- Carries and turns a robot's arm, from 20° back to 90° forward.
- Datum: the inner face of the arm's 8 mm plate; distances run inward. The plate has a 20 H7 bore, four M4 threads on a 36 mm circle and a 4 mm dowel hole on that circle, below the axis.
- On the shaft, in order: belt pulley 58 to 86, stop arm to 91, sleeve to 97, bearing to 104, second bearing 130 to 137, sleeve to 143, encoder ring to 151, then a 25 mm circlip. All have 25 mm bores.
- A key 8 x 7 x 25 drives pulley and stop arm, from 66 to 91.
- A cable whose plug needs a 14 mm passage runs through the middle.
- Loads: 10.4 N m of torque; 46 N m of bending when someone pulls the hand sideways.
- 120 a year.

The cable passage and the 25 mm bearings leave a tube of 25 over 14 mm, so the keyway is the place to check. Cut 4 mm deep, it leaves 1.5 mm above the bore. The section there still has about 1,010 mm³, so 46 N m gives 46 MPa, modest for 6061-T6.

I turn the shaft in one piece with its 48 x 8 mm flange, so no joint sits between flange and bearings. A 19.98 mm pilot centres the arm plate, four M4 screws clamp it and a pressed dowel fixes the angle.

The journal is 24.98 mm, so everything slides on from the inner end. A 28 mm step at 58 mm stops the pulley, and a 23.9 mm groove at 151 mm takes the circlip that closes the row.

The part in CadQuery (millimetres):

```python
"""Shoulder shaft. Hollow for the elbow's lead. The flange's face is z = 0."""

import math
import cadquery as cq

FRAME_X = 107
HOUSING_END = 5
SLEEVE = (27, 6)
CLIP_T = 1.2
SHOULDER_HOUSING = (62, 45, 25, 37, 43, 53, 39, 1.6)  # 6805 bearings, seat 37 H7
SHAFT_X, SHAFT_STEP_X, SHAFT_STEP_D, SHAFT_BORE, SHAFT_PLAY = 50, 146, 28, 14, 0.02  # the bore passes a servo lead's plug
ANGLE_RING, CLIP_GROOVE = (36, 8), 23.9  # DIN 471 groove
SHAFT_CLIP_X = FRAME_X - SHOULDER_HOUSING[1] + HOUSING_END - SLEEVE[1] - ANGLE_RING[1]
ARM_FLANGE_D = 48
ARM_FLANGE_T = 8
ARM_PCD = 36
ARM_PILOT_D = 20
ARM_PILOT_L = 7
DOWEL_SEAT = 3.98  # 0.01 to 0.03 tight on an m6 pin
KEY, KEY_X = (8, 25, 4, 3.3, 7), 113  # DIN 6885 B: width, length, depth in shaft and hub, height
ELBOW_X = 230
YOKE_X = 18
BAR_T = 8
BAR_X = ELBOW_X - YOKE_X - BAR_T
CLEAR = {3: 3.4, 3.5: 4, 4: 4.5, 5: 5.5, 6: 6.6, 8: 9}
UP = (0, 0, 1)
BACK = (0, 1, 0)

DOWEL = (0, -ARM_PCD / 2)
SHAFT_KEY = cq.Plane(
    origin=(0, SHOULDER_HOUSING[2] / 2 - KEY[2], KEY_X + KEY[1] / 2 - BAR_X), xDir=UP, normal=BACK
)

end, step, journal = SHAFT_X - BAR_X, SHAFT_STEP_X - BAR_X, (SHOULDER_HOUSING[2] - SHAFT_PLAY) / 2
clip, pilot = SHAFT_CLIP_X - BAR_X, (ARM_PILOT_D - SHAFT_PLAY) / 2

shaft = (
    cq.Workplane("XZ")
    .polyline([
        (SHAFT_BORE / 2, end),
        (journal - 0.5, end),
        (journal, end + 0.5),
        (journal, clip - CLIP_T - 0.1),
        (CLIP_GROOVE / 2, clip - CLIP_T - 0.1),
        (CLIP_GROOVE / 2, clip),
        (journal, clip),
        (journal, step),
        (SHAFT_STEP_D / 2, step),
        (SHAFT_STEP_D / 2, -ARM_FLANGE_T),
        (ARM_FLANGE_D / 2, -ARM_FLANGE_T),
        (ARM_FLANGE_D / 2, 0),
        (pilot, 0),
        (pilot, ARM_PILOT_L - 0.5),
        (pilot - 0.5, ARM_PILOT_L),
        (SHAFT_BORE / 2, ARM_PILOT_L),
    ])
    .close()
    .revolve(360, (0, 0, 0), (0, 1, 0))
)

keyway = cq.Workplane(SHAFT_KEY).slot2D(KEY[1] + KEY[0], KEY[0]).extrude(KEY[0])

# Four places on a screw circle, on its diagonals.
screws = (
    cq.Workplane("XY")
    .rarray(ARM_PCD / math.sqrt(2), ARM_PCD / math.sqrt(2), 2, 2)
    .circle(CLEAR[4] / 2)
    .extrude(-ARM_FLANGE_T)
)
dowel = cq.Workplane("XY").pushPoints([DOWEL]).circle(DOWEL_SEAT / 2).extrude(-ARM_FLANGE_T)

result = shaft.cut(keyway).cut(screws).cut(dowel)
```
